- Guides a sliding jaw, holds its feed nut and clamps the jaw when locked.
- Datums: the jaw's seat (height 0) and the guide's inner end.
- Below the seat: a keyway 44 wide, 101.9 long and 30 deep, with 8 mm corners.
- Above: the jaw's T-slot, 44 wide between lips 15 thick, then 60 wide up to height 31.5. Its blind end has 8 mm corners between the lips and 16 mm corners above them.
- An M20 feed screw runs lengthwise at height 16. Its bronze nut is an upright barrel, 30 × 29, centred 77.7 from the inner end.
- A felt ring, 26 × 4, wipes the screw before the nut.
- From below: an M12 lock stud at 32 pulls 25 kN; an M6 grease nipple at 11.
- The nut pushes outwards with 10 kN.
- Chips and coolant about.
- 50 a year.

A steel T does all three jobs. Its stem is 43.95 wide, 0.05 less than keyway and slot. It reaches 29 below the seat in a keyway 30 deep, so the stud can pull the T down onto the jaw's lips before it touches bottom. The head is 59 wide and 16 thick, and the length is 101.7.

The weak place is the wall outside the nut. It is 9 mm thick, and the 21 mm screw bore leaves only 9 mm of its height. As a beam over the 30 mm nut hole it carries 10,000 × 30/8 = 37.5 N m, about 310 MPa. That calls for heat-treated 42CrMo4.

The nut drops in from above and can turn to align itself. The grease hole meets the screw between felt ring and nut. The part is milled from bar, with corners rounded to clear those of slot and keyway.

The model, in CadQuery:

```python
"""Lower guide."""

import cadquery as cq

WORK_R, STROKE = 32, 200  # work of 64 to 457, with 3.5 to back off
JAW_L = 325
NOSE = 6
THROAT, LIP, SLOT_W, SLOT_H, SLOT_R, PLAY = 44, 15, 60, 31.5, 16, 0.05  # T-slot
SLOT_FROM = NOSE + 5  # its blind end keeps chips out, and is the jaw's outward stop
GUIDE_FROM, GUIDE_W, GUIDE_H = WORK_R + STROKE + SLOT_FROM, SLOT_W - 1, SLOT_H - 0.5
GUIDE_SUNK, GUIDE_R, GUIDE_BORE = 29, 8, 21
FEED_NUT, FEED_NUT_BACK = (30, 29), 24  # a bronze barrel, free to align in its guide
WIPER, WIPER_AT = (26, 4), 2  # felt ring
LOCK = (12, 110)
LOCK_AT = 275
NIPPLE_D = 6
NIPPLE_AT = 254
FEED_Z = 16
COLLAR_T = 12
END_PLAY = 0.3
EDGE = 1
PITCH = {5: 0.8, 6: 1, 8: 1.25, 10: 1.5, 12: 1.75, 20: 2.5, 24: 3}
TAPPED = {"pocket": 16, "rim": 15, "plate": 23, "guide": 20, "eye": 35, "button": 19, "nipple": 8}  # depth of thread


def guide_length(jaw_length):
    """The thrust collar stops on the guide's outer end."""
    return WORK_R + jaw_length - END_PLAY - COLLAR_T - GUIDE_FROM


def tapped(d, deep):
    """A blind thread, with the run-out of its tap drill."""
    drill = cq.Workplane("XY").circle((d - PITCH[d]) / 2).extrude(deep + 2 * PITCH[d])
    return cq.Workplane("XY").circle(d / 2).extrude(deep).union(drill)


def round_ended(length, width, height, radius):
    """A strip along X, with round corners at its start."""
    return (
        cq.Workplane("XY")
        .box(length, width, height, centered=(False, True, False))
        .edges("|Z and <X")
        .fillet(radius)
    )


def guide_stem(length):
    return (
        cq.Workplane("XY")
        .box(length, THROAT - PLAY, GUIDE_SUNK + LIP, centered=(False, True, False))
        .edges("|Z")
        .fillet(GUIDE_R + EDGE)
    )


jaw_length = JAW_L

length = guide_length(jaw_length)
guide = guide_stem(length).translate((0, 0, -GUIDE_SUNK))
guide = guide.union(round_ended(length, GUIDE_W, GUIDE_H - LIP, SLOT_R).translate((0, 0, LIP)))

bore = cq.Workplane("YZ", origin=(0, 0, FEED_Z)).circle(GUIDE_BORE / 2).extrude(length)
wiper = cq.Workplane("YZ", origin=(WIPER_AT, 0, FEED_Z)).circle(WIPER[0] / 2).extrude(WIPER[1])
guide = guide.cut(bore).cut(wiper)

feed_nut = (
    cq.Workplane("XY", origin=(length - FEED_NUT_BACK, 0, GUIDE_H))
    .circle(FEED_NUT[0] / 2)
    .extrude(-(FEED_NUT[1] + EDGE))
)
guide = guide.cut(feed_nut)

guide = guide.cut(tapped(LOCK[0], TAPPED["guide"]).translate((LOCK_AT - GUIDE_FROM, 0, -GUIDE_SUNK)))

# grease reaches the screw between wiper and nut
under_nipple = cq.Workplane("XY", origin=(NIPPLE_AT - GUIDE_FROM, 0, -GUIDE_SUNK))
guide = guide.cut(under_nipple.circle(NIPPLE_D / 2).extrude(TAPPED["nipple"]))
guide = guide.cut(under_nipple.circle((NIPPLE_D - PITCH[NIPPLE_D]) / 2).extrude(GUIDE_SUNK + FEED_Z))

result = guide
```
